Two satellite receivers, one with a compass, sit one behind the other on a drone's arm and need a common conducting plane beneath them.

1. Datum: the middle between the receivers, Y along the arm and outward. Each is 26 mm square, centred at Y -17 and Y 17.
2. The plane must reach at least 15 mm past the receivers all round.
3. It must not disturb the compass.
4. A cover closes over the receivers on a 2 mm wide sponge seal that needs support all round. The cover's edge runs through (±11, -54), (±25, -28), (±33, 6), (±28, 29) and (±14, 41), and is straight across both ends.
5. Four 2.2 mm screws pass up into the cover at (±16, -33) and (±20, 26).
6. Leads go down through the middle.
7. A support 22 mm wide carries the part along Y.
8. Rain; landings at five times gravity on about 35 g. 400 a year.

Aluminium conducts, is not magnetic and is lighter than copper, which settles the material. The part is flat, so 5052 sheet is laser-cut, tumbled to blunt its rim and anodised against rain.

A circle of 100 mm reaches 17 mm past the receivers' outer corners and further elsewhere. The cover's edge stays inside that circle except at its inner end, where it runs to Y -54. There the outline follows the cover in a short tongue, so the seal is carried all round without a larger disc.

At 0.8 mm the sheet weighs about 17 g: 7,854 mm² x 0.8 x 2.7 g/cm³. The load on it is only 0.035 kg x 9.81 x 5 = 1.7 N. An 8 mm hole in the middle passes the leads, and four 2.6 mm holes clear the screws.

The model, in CadQuery:

```python
"""Ground disc."""

import cadquery as cq

POD_Y = 176
DISC_D = 100
DISC_THICK = 0.8
POD_SIDE = ((11, 122), (25, 148), (33, 182), (28, 205), (14, 217))
POD_SCREWS = [(s * x, y) for x, y in ((16, 143), (20, 202)) for s in (-1, 1)]
CLEAR_TAPPING = 2.6

# a tongue carries the gasket round the cover's nose
tongue = (
    cq.Workplane("XY", origin=(0, -POD_Y, 0))
    .moveTo(0, POD_SIDE[0][1])
    .lineTo(*POD_SIDE[0])
    .threePointArc(POD_SIDE[1], POD_SIDE[2])
    .tangentArcPoint(POD_SIDE[3], relative=False)
    .tangentArcPoint(POD_SIDE[4], relative=False)
    .lineTo(0, POD_SIDE[4][1])
    .close()
    .extrude(DISC_THICK)
    .mirror("YZ", union=True)
)

result = (
    cq.Workplane("XY")
    .circle(DISC_D / 2)
    .extrude(DISC_THICK)
    .union(tongue)
    .faces(">Z")
    .workplane(origin=(0, 0, 0))
    .hole(2 * 4)
    .faces(">Z")
    .workplane(origin=(0, -POD_Y, 0))
    .pushPoints(POD_SCREWS)
    .hole(CLEAR_TAPPING)
)
```
